In a robot's forked forearm, the wrist turns on a reducer in one cheek and on this hollow pivot in the other. Take the floor of the cheek's outer pocket, 65 mm across round the axis, as datum. The cheek has a 51 mm bore, 10.5 mm long, and three M2.5 threads on a 57 mm circle, one of them straight toward the forearm's tip; the wrist's face lies 12 mm in. A thin ball bearing, 40 x 50 x 6 mm, sits in the wrist flush with that face. It is pressed onto the pivot on the bench, and both go in from outside. A post with a cable tied to it, sweeping 32.5 mm, turns inside. Seen from outside with the forearm's tip up, a 3 mm gauge pin must pass 20 mm to the left of the axis and 20 mm above it. Cables lie from 8 mm above the floor. The bearing takes about 200 N across its axis. 100 a year.

Between the bearing's 40 mm bore and the turning cable only a thin ring is left, so I turn the pivot from C45 steel. It expands with the bearing's steel and keeps its fit. A 35 mm bore leaves 1.25 mm round the sweep and a wall of 2.5 mm under the bearing.

The journal is 40.01 mm, lightly tight in the inner ring, and ends in a shoulder of 42.7 mm that touches only that ring. The pilot behind it is 50.96 mm. Being larger than the bearing's 50 mm, it lets the assembled pair pass the cheek's bore and still centres in it. Pilot and journal are turned in one chucking, so they run true.

A 64 mm flange, 4 mm thick, stays under the cables and takes the three screws. A 4 mm hole in it passes the gauge pin. The part is blackened against rust.

The part in FreeCAD (millimetres):

```python
"""Wrist trunnion. z points out of the cheek, and -y toward the forearm's tip."""

import math
import FreeCAD as App
import Part
from FreeCAD import Vector

SLIP = 0.04
FORK_GAP = 1.5
TRUNNION_T = 4

# fork
inner, floor = 28, 40

# trunnion
bore, outside, width = 40, 50, 6  # bearing
pilot_bore = 51
flange = 64
pcd, n = 57, 3
screw_clear = 2.9  # M2.5
trunnion_bore = 35

# zero pin
zero_d = 3
zero_x, zero_z = 20, 20


def chamfered(profile):
    """Points of a turned profile given as (diameter, z) or (diameter, z, chamfer)."""
    points, out = [Vector(p[0] / 2, 0, p[1]) for p in profile], []
    for k, p in enumerate(points):
        if profile[k][2:]:
            for q in (points[k - 1], points[(k + 1) % len(points)]):
                out.append(p + (q - p).normalize() * profile[k][2])
        else:
            out.append(p)
    return out


def drill(x, y, d):
    return Part.makeCylinder(d / 2, TRUNNION_T, Vector(x, y, 0))


# z = 0 is the floor of the cheek's pocket.
face = inner - floor
shoulder = bore + (outside - bore) / 3 - 0.6
pilot = pilot_bore - SLIP
profile = [
    (trunnion_bore, TRUNNION_T, 1),
    (flange, TRUNNION_T, 0.5),
    (flange, 0, 0.3),
    (pilot, 0),
    (pilot, face + FORK_GAP, 0.4),
    (shoulder, face + FORK_GAP),
    (shoulder, face),
    (bore + 0.01, face),
    (bore + 0.01, face - width, 0.5),
    (trunnion_bore, face - width, 1),
]

points = chamfered(profile)
outline = Part.Face(Part.makePolygon(points + points[:1]))
part = outline.revolve(Vector(0, 0, 0), Vector(0, 0, 1), 360)

cuts = []
for k in range(n):
    angle = math.radians(30 + 360 * k / n)
    cuts.append(drill(pcd / 2 * math.cos(angle), pcd / 2 * math.sin(angle), screw_clear))
cuts.append(drill(zero_x, -zero_z, zero_d + 1))

result = part.cut(cuts)
Part.show(result)
```
